The palletizer's carriage climbs a rack, and we need the pinion. Measure along the shaft from the gearbox's mounting face.

The gearbox shaft is 40 mm, from a shoulder at 22 to its end at 70, with an M10 thread in the end and a 12 × 8 × 45 key that sits 5 deep. The rack is module 3, 20°, hardened, and lies between 43 and 72. The column's wall is at 84, and a washer and screw still have to go in front of it. The gearbox can be placed across the rack to suit your diameter.

The gearbox gives 269 N m continuously at up to 100 rpm. The lift wants 7.4 kN from that, 8 kN at peak, and 222 mm/s. The carriage's weight always pulls down. Greased, behind a dust cover, reversing all day. 60 a year.

Force sets the largest size: 269 N m / 7.4 kN is a radius of 36.4 mm, so 24 teeth of module 3, with 36 mm, just fit. At 100 rpm that is 377 mm/s, ample. Going smaller eats the wall over the keyway, which is 9 mm here and would be 3 mm with 20 teeth.

At 8 kN the tooth root sees 8,000 / (28 × 3 × 0.337) = 283 MPa. Coming and going all day, that calls for a case-hardened tooth, so the steel is 16MnCr5, hobbed and hardened, with bore and faces ground last. The root and keyway corners are rounded so that the quench starts no crack.

The teeth are 30 mm wide, at the shaft's end, over the rack. A 58 mm hub fills the way back to the shoulder, below the tooth roots, so the hob runs out freely. The pinion is 49 mm long, 1 mm past the shaft, so the end washer clamps it. The bore is 0.04 mm under size for a shrink fit. Tooth play is 0.2 mm, harmless as the weight keeps one flank in contact.

CAD program (build123d, mm):

```python
"""Lift pinion. z = 0 is its toothed end, 71 from the gearbox's mounting face; z runs back toward the gearbox."""

import math
from collections import namedtuple
from functools import cache
from build123d import *

PLAY = 0.05  # here only a margin for picking out the corners at the tooth roots
SHRINK = 0.04
LEAD_IN = 1
Pinion = namedtuple("Pinion", "module teeth width length hub backlash")
LIFT_PINION = Pinion(3, 24, 30, 49, 58, 0.2)  # the carriage's weight keeps it on one flank
PRESSURE_ANGLE, ROOT_FILLET = 20, 0.5  # the fillet is in modules
HUB_FILLET, KEYWAY_R = 1, 0.5  # so that the quench starts no crack
GEARBOX_SHAFT = 40
KEY_W = 12
KEY_IN_HUB = 3.3
UP = (0, 0, 1)
ON = (Align.CENTER, Align.CENTER, Align.MIN)


def polar(r, angle):
    return r * math.cos(math.radians(angle)), r * math.sin(math.radians(angle))


def involute(module, teeth, inner, outer, thinning):
    """A toothed disc from the radius inner to outer, with a tooth on +x."""
    pitch_r, alpha = module * teeth / 2, math.radians(PRESSURE_ANGLE)
    base = pitch_r * math.cos(alpha)

    def half(r):
        a = math.acos(min(base / r, 1))
        return math.degrees((math.pi * module / 2 - thinning) / (2 * pitch_r) + math.tan(alpha) - alpha - math.tan(a) + a)

    start = max(inner, base)
    flank = [start + (outer - start) * f for f in (0, 0.12, 0.35, 0.65, 1)]
    edges = []
    for k in range(teeth):
        at, on = 360 * k / teeth, 360 * (k + 1) / teeth
        for side in (-1, 1):
            points = [polar(r, at + side * half(r)) for r in flank]
            if start > inner:
                edges += [Edge.make_line(polar(inner, at + side * half(inner)), points[0]), Edge.make_three_point_arc(*points[:3]), Edge.make_three_point_arc(*points[2:])]
            else:
                edges.append(Edge.make_three_point_arc(points[0], points[3], points[4]))
        edges.append(Edge.make_three_point_arc(polar(outer, at - half(outer)), polar(outer, at), polar(outer, at + half(outer))))
        edges.append(Edge.make_three_point_arc(polar(inner, at + half(inner)), polar(inner, (at + on) / 2), polar(inner, on - half(inner))))
    return Face(Wire.combine(edges)[0])


def pinion(size):
    """Shrunk onto the gearbox's shaft, where friction alone holds 780 N m or more; the key clocks it."""
    m, z = size.module, size.teeth
    root = m * (z / 2 - 1.25)
    with BuildPart() as gear:
        with BuildSketch() as teeth:
            add(involute(m, z, root, m * (z / 2 + 1), size.backlash))
            fillet([v for v in teeth.vertices() if math.hypot(v.X, v.Y) < root + PLAY], ROOT_FILLET * m)
        extrude(amount=size.width, dir=UP)
        Cylinder(size.hub / 2, size.length, align=ON)
        fillet([e for e in gear.edges().filter_by_position(Axis.Z, size.width, size.width) if e.is_closed], HUB_FILLET)
        Hole((GEARBOX_SHAFT - SHRINK) / 2)
        chamfer(gear.faces().sort_by(Axis.Z)[-1].edges(), LEAD_IN)
        with BuildSketch():
            RectangleRounded(GEARBOX_SHAFT / 2 + KEY_IN_HUB, KEY_W, KEYWAY_R, align=(Align.MIN, Align.CENTER))
        extrude(amount=size.length, mode=Mode.SUBTRACT)
    return gear.part


@cache
def make_lift_pinion():
    return pinion(LIFT_PINION)


result = make_lift_pinion()
```
